- The dry, pressure-proof room for a tilting camera and a compass, behind a clear dome. 80 a year.
- Datum: the dome's centre; forward is positive, all in mm.
- Dome: 62 outside, its skirt ends at -12. Inside it has a plain 56 bore to -5.5, then an M54 x 1 thread to 0. It must screw off by hand.
- Support ring: 60.2 bore, from -33 to -13; a set screw presses from below at -20. A notch to starboard, 14 wide and open in front from -27 on, lets the cable's fitting slide in and keeps the housing from turning.
- Camera bracket: 47 across, seated at -47 by two M3 screws, 8 to starboard and 18 above and below the axis.
- Two M8 x 1 fittings with 13 mm flanges: a cable to starboard at -20, a test plug on top at -40. They seat 29 from the axis.
- Outside pressure 1.5 MPa, salt water.

A compass inside rules out magnetic steel, and a pressure vessel full of threads suits metal better than plastic. So this is turned from 6061 bar, with both ports milled, and anodised.

The bore is 48, just over the bracket. The outside is 59.9, to slide into the support ring. Pressure alone needs far less than this 6 mm wall: 1.5 x 30 / 6 = 7.5 MPa. The ports set it. After the spot face and the O-ring seat, 3.5 of M8 thread is left.

A shoulder 62 across stops the housing against the ring's front face and comes flush with the dome. Ahead of it, a 55.9 spigot carries the dome's O-ring in a groove 1.65 deep. That squeezes the 2 mm cord by only 17%, so the dome turns by hand when greased. The M54 thread follows.

The rear wall is 7 thick, so the bracket's M3 holes can be blind. They are 5.3 deep and open no path to the sea.

CAD program (FreeCAD, mm):

```python
"""Camera housing. The origin is the dome's centre, with z forward, x to port and y up.
Names in _X count forward from the vehicle's zero, which lies 84 behind the dome's centre."""

import FreeCAD as App
import Part
from FreeCAD import Vector

DOME_X, DOME_R = 84, 31
GROOVE_W = 2.7
GROOVE_DEPTH = 1.5
SLIP = 0.1  # play of a spigot in its bore
RELIEF_W, RELIEF_UNDER = 1.6, 1.4  # behind threads of 1 mm pitch
PORT_D = 8
PORT_SEAT_D = 11.5
PORT_SEAT = GROOVE_DEPTH
PORT_FLANGE_D = 13
CRADLE_X = 61
CRADLE_T = 20
GLAND_X, VENT_X = 64, 44
CAMERA_D, CAMERA_BORE, CAMERA_BACK, CAMERA_FLOOR, CAMERA_FLAT = 60, 48, -54, -47, 29
DOME_SKIRT = -12
DOME_SEAL = 56
DOME_THREAD = 54
DOME_GROOVE = -10.4
DOME_GROOVE_DEPTH = 1.65  # squeezed 17% and greased, so that the dome turns by hand
CAMERA_SHOULDER = CRADLE_X + CRADLE_T / 2 - DOME_X
CAMERA_HOUSING = [(CAMERA_D - 8, CAMERA_BACK), (CAMERA_D - SLIP, CAMERA_BACK + 4), (CAMERA_D - SLIP, CAMERA_SHOULDER),
                  (2 * DOME_R, CAMERA_SHOULDER), (2 * DOME_R, DOME_SKIRT), (DOME_SEAL - SLIP, DOME_SKIRT), (DOME_SEAL - SLIP, -6),
                  (DOME_THREAD, -6), (DOME_THREAD, -0.7), (DOME_THREAD - 1.4, 0)]
CAMERA_HOUSING_BORE = [(CAMERA_BORE, CAMERA_FLOOR), (CAMERA_BORE, -0.5), (CAMERA_BORE + 1, 0)]
CAMERA_RELIEF = (DOME_THREAD - RELIEF_UNDER, -6, RELIEF_W)
FORK_SCREWS = ((-8, 18), (-8, -18))


def half_section(outline):
    """The face between the z axis and an outline of (diameter, z)."""
    corners = [(0, outline[0][1]), *outline, (0, outline[-1][1]), (0, outline[0][1])]
    return Part.Face(Part.makePolygon([Vector(d / 2, 0, z) for d, z in corners]))


def turn(outline):
    return half_section(outline).revolve(Vector(0, 0, 0), Vector(0, 0, 1), 360)


def groove(root_d, z, width):
    """An outside groove from z upward."""
    base = Vector(0, 0, z)
    return Part.makeCylinder(root_d / 2 + 4, width, base).cut(Part.makeCylinder(root_d / 2, width, base))


def seal_groove(bore_d, z, depth=GROOVE_DEPTH):
    return bore_d - 2 * depth, z, GROOVE_W


def drill(at, along, d, depth, thread=None, thread_depth=None):
    """A hole from a point; a tapped one is drawn at its major diameter as deep as the thread."""
    hole = Part.makeCylinder(d / 2, depth, at, along)
    if thread:
        hole = hole.fuse(Part.makeCylinder(thread / 2, thread_depth or depth, at, along))
    return hole


def port(at, along, depth):
    return drill(at, along, PORT_D, depth).fuse(drill(at, along, PORT_SEAT_D, PORT_SEAT))


FORK_HOLES = [(Vector(y, z, CAMERA_FLOOR), Vector(0, 0, -1), 2.5, 5.3, 3, 3.8) for y, z in FORK_SCREWS]

part = turn(CAMERA_HOUSING)
part = part.cut(turn(CAMERA_HOUSING_BORE))
part = part.cut(groove(*seal_groove(DOME_SEAL, DOME_GROOVE, DOME_GROOVE_DEPTH)))
part = part.cut(groove(*CAMERA_RELIEF))
for out, x in ((Vector(-1, 0, 0), GLAND_X), (Vector(0, 1, 0), VENT_X)):
    seat = out * CAMERA_FLAT + Vector(0, 0, x - DOME_X)
    part = part.cut(drill(seat, out, PORT_FLANGE_D + 0.5, 3))
    part = part.cut(port(seat, out * -1, 7))
for hole in FORK_HOLES:
    part = part.cut(drill(*hole))

result = part.removeSplitter()
Part.show(result)
```
